The scoops and blades of a small wind rotor hang on one upright spine, which is wanted here. Heights are from its lower end. A socket bored 30.1 grips it up to 38; two more hubs with the same bore sit at 40 to 68 and 667 to 695. The lower two have 6 mm cross holes at 23 and 49, in line. The top hub has a radial set screw, and its angle is only known once the scoops are riveted. Wind pushes with 140 N at 360. About 4 kg of the rotor acts near 664, and the spine must not whirl at up to 500 rpm. It stands in the open; two a year.

Whirling decides the material. From the socket's mouth to the upper mass is 626 mm. A 30 × 2 mm steel tube gives 41 N/mm there, and √(40,900 / 4) = 101 rad/s is 966 rpm if the socket stands rigid. Aluminium of the same size gives 577 rpm, and the give of bearings and base would bring that too near 500. Stainless 304 also needs no coating outdoors.

Strength follows easily. At the upper cross hole the wind's moment is 140 × 0.311 = 44 N m, and the section less the hole sees 52 MPa.

The tube is stock size, sawn to 705 mm, so it stands 10 mm out of the top hub. Two 6 mm holes go through it at 23 and 49 for the lower hubs' pins. The top gets no hole: the set screw grips wherever the riveted scoops bring that hub, and a drilled hole would force them out of line.

The model, in CadQuery:

```python
"""Rotor tube."""

import cadquery as cq

CASE_TOP_Z = 563
SOCKET_FLOOR = 3
TUBE_D, TUBE_WALL, PIN_D = 30, 2, 6  # steel, to keep the whirling speed a third over the running one
ARM_HUB_T = 8
ARM_HUB_BOSS_H = 18
ARM_Z = 632
ARM_T = 5
DISC_T = 2
TIER = 289
DISC_Z = [ARM_Z + ARM_T + k * TIER for k in range(3)]
DRUM_Z = DISC_Z[2] + DISC_T
DRUM_H = 28
DRUM_BOSS_H = 16
TUBE_Z = CASE_TOP_Z + SOCKET_FLOOR
TUBE_L = DRUM_Z + DRUM_H + DRUM_BOSS_H + 10 - TUBE_Z
PIN_Z = (CASE_TOP_Z + 26, ARM_Z - ARM_HUB_T - ARM_HUB_BOSS_H / 2)


def sleeve(bore, d, length):
    return cq.Workplane("XY").circle(d / 2).circle(bore / 2).extrude(length)


pins = (
    cq.Workplane("YZ")
    .pushPoints([(0, z - TUBE_Z) for z in PIN_Z])
    .circle(PIN_D / 2)
    .extrude(TUBE_D, both=True)
)

tube = sleeve(TUBE_D - 2 * TUBE_WALL, TUBE_D, TUBE_L).cut(pins)

result = tube
```
